- Moves the air in a small desk fan: at least 60 m³/h at 2,600 rpm, quietly and without shaking a light head.
- Datum: the motor's axis, z the way the air goes.
- Shaft: Ø3 mm with one flat 1 mm from its centre, from a shoulder at z = 7 to z = 15.
- Motor: bell Ø30 from z = -11 to 0.5, then a nose Ø6.6 up to the shoulder.
- A split spring ring, 6.3 mm bore, 0.5 thick and 3.5 high, is there to keep the grip on the shaft over the years.
- Room: radius 65 at the sides, z = -14 behind, z = 21 in front, falling beyond radius 50 to 14 at the sides.
- Seen from the front it turns clockwise.
- 200,000 a year, at room temperature.

Three blades reach a radius of 61.6 mm, over 3 mm inside the room at the sides. They rise 83 mm a turn, so at 2,600 rpm the ring between hub and tips would pass 141 m³/h without slip. Half of that still makes the 60, to be proved on samples.

Polypropylene is light and tough, and it moulds in one shot. Each blade covers less than 120° of the circle, so none hides another and the mould opens straight along the axis. A gate in the centre helps balance. The blades thin from about 1.7 mm at the hub to 1.3 at the tip, measured square to their faces.

The 36 mm hub is hollow, with a 1.8 mm wall that thickens to about 3.2 behind the blades, where the draft runs the other way, and covers the motor's bell with 1.2 mm to spare at its mouth. Its 6.6 mm boss has a bore 0.1 mm under the shaft's size, with a flat that carries the torque. Polypropylene creeps, so the boss has a straight seat on which the spring ring keeps it tight.

The model, in FreeCAD:

```python
"""Impeller."""

from math import copysign, cos, radians, sin, tan

import FreeCAD as App
import Part
from FreeCAD import Vector


def slope(angle):
    return tan(radians(angle))


WALL = 1.8
TIGHT = 0.1
CUP_FLOOR = -19.5
BLADES, BLADE_ROOT_T, BLADE_TIP_T, BLADE_REACH = 3, 2.2, 1.3, 64
BLADE_ROOT, BLADE_HEADING, BLADE_ARCS = (9, 11.4), 87, [(24, -70), (10, 119), (44, 25), (27, 114), (49, 30)]  # radius, turn
BLADE_RISE = [(44, -9), (71, -4.8), (98, 0.9), (125, 8), (152, 16)]  # angle and height
HUB_R, HUB_BACK, HUB_FRONT, HUB_BOSS_D, HUB_DRAFT = 18, -10, 17.5, 6.6, 1.5
CLIP_SEAT = 4.2
MOTOR_BASE = 7.5
BELL_GAP = 1
BELL_L = 11.5
NOSE_L = 6.5
SHAFT_D = 3
SHAFT_FLAT = 1
SHOULDER = CUP_FLOOR + MOTOR_BASE + BELL_GAP + BELL_L + NOSE_L

ORIGIN, X_AXIS, Z_AXIS = Vector(0, 0, 0), Vector(1, 0, 0), Vector(0, 0, 1)


def turned(points, rounds=()):
    """A solid of revolution about z from (radius, height) points; rounds: (index of a point, radius)."""
    corners = [Vector(r, 0, h) for r, h in points]
    solid = Part.Face(Part.makePolygon(corners, True)).revolve(ORIGIN, Z_AXIS, 360)
    for k, radius in rounds:
        rims = [e for e in solid.Edges if len(e.Vertexes) == 1 and e.Vertexes[0].Point.isEqual(corners[k], 1e-5)]
        solid = solid.makeFillet(radius, rims)
    return solid


def disc(d, flat, height):
    """A round bar with one flat."""
    bar = Part.makeCylinder(d / 2, height)
    return bar.cut(Part.makeBox(d, d, height, Vector(flat, -d / 2, 0)))


def helicoid(points):
    """A section (radius, height) carried round and up along a blade's pitch."""
    section = Part.makePolygon([Vector(r, h, 0) for r, h in points], True)
    wires = [
        section.rotated(ORIGIN, X_AXIS, 86 + 2 * k).rotated(ORIGIN, Z_AXIS, angle).translated(Vector(0, 0, z))
        for k, (angle, z) in enumerate(BLADE_RISE)
    ]
    return Part.makeLoft(wires, True, False, False, 8)


def under_blade(reach):
    """All that lies behind a blade's middle."""
    depth = HUB_BACK - HUB_FRONT - 1
    return helicoid([(HUB_R - 1, depth), (reach, depth), (reach, 0), (HUB_R - 1, 0)])


def along_arc(start, heading, radius, turn):
    """The point reached from start after turning on an arc; a positive turn is to the left."""
    r, a, b = copysign(radius, turn), radians(heading), radians(heading + turn)
    return start[0] + r * (sin(b) - sin(a)), start[1] + r * (cos(a) - cos(b))


lean, roof = (HUB_FRONT - HUB_BACK) * slope(HUB_DRAFT), HUB_FRONT - WALL

at, heading = BLADE_ROOT, BLADE_HEADING
bottom = -HUB_FRONT - 2
plan = []
for radius, turn in BLADE_ARCS:
    middle = along_arc(at, heading, radius, turn / 2)
    end = along_arc(at, heading, radius, turn)
    plan.append(Part.Arc(Vector(*at, bottom), Vector(*middle, bottom), Vector(*end, bottom)).toShape())
    at = end
    heading += turn
plan.append(Part.LineSegment(Vector(*at, bottom), Vector(*BLADE_ROOT, bottom)).toShape())
outline = Part.Face(Part.Wire(plan)).extrude(Vector(0, 0, 2 * (HUB_FRONT + 2)))

blade = helicoid(
    [(12, -BLADE_ROOT_T / 2), (BLADE_REACH, -BLADE_TIP_T / 2), (BLADE_REACH, BLADE_TIP_T / 2), (12, BLADE_ROOT_T / 2)]
).common(outline)
# behind each blade the hub's draft runs the other way
flare = Part.makeCone(HUB_R + 0.1, HUB_R + 0.1 + lean, HUB_FRONT - HUB_BACK, Vector(0, 0, HUB_BACK))
blade = blade.fuse(under_blade(HUB_R + 2).common(flare))

impeller = turned([(0, HUB_BACK), (HUB_R, HUB_BACK), (HUB_R - lean, HUB_FRONT), (0, HUB_FRONT)], [(2, 2)])
# the hub's seam lies buried below the high end of a blade
impeller = impeller.rotated(ORIGIN, Z_AXIS, 151.2)
for k in range(BLADES):
    impeller = impeller.fuse(blade.rotated(ORIGIN, Z_AXIS, k * 360 / BLADES))

# hollow over the motor, with a boss for its flatted 3 mm shaft and a straight seat for the clip
impeller = impeller.cut(
    turned([(0, HUB_BACK), (HUB_R - WALL, HUB_BACK), (HUB_R - WALL - lean, roof), (HUB_BOSS_D / 2 + 0.2, roof),
            (HUB_BOSS_D / 2, SHOULDER + CLIP_SEAT), (HUB_BOSS_D / 2, SHOULDER), (0, SHOULDER)], [(2, 0.8), (3, 0.5), (5, 0.4)])
)
impeller = impeller.cut(
    disc(SHAFT_D - TIGHT, SHAFT_FLAT - TIGHT / 2, roof - SHOULDER).translated(Vector(0, 0, SHOULDER))
)

result = impeller.removeSplitter()
Part.show(result)
```
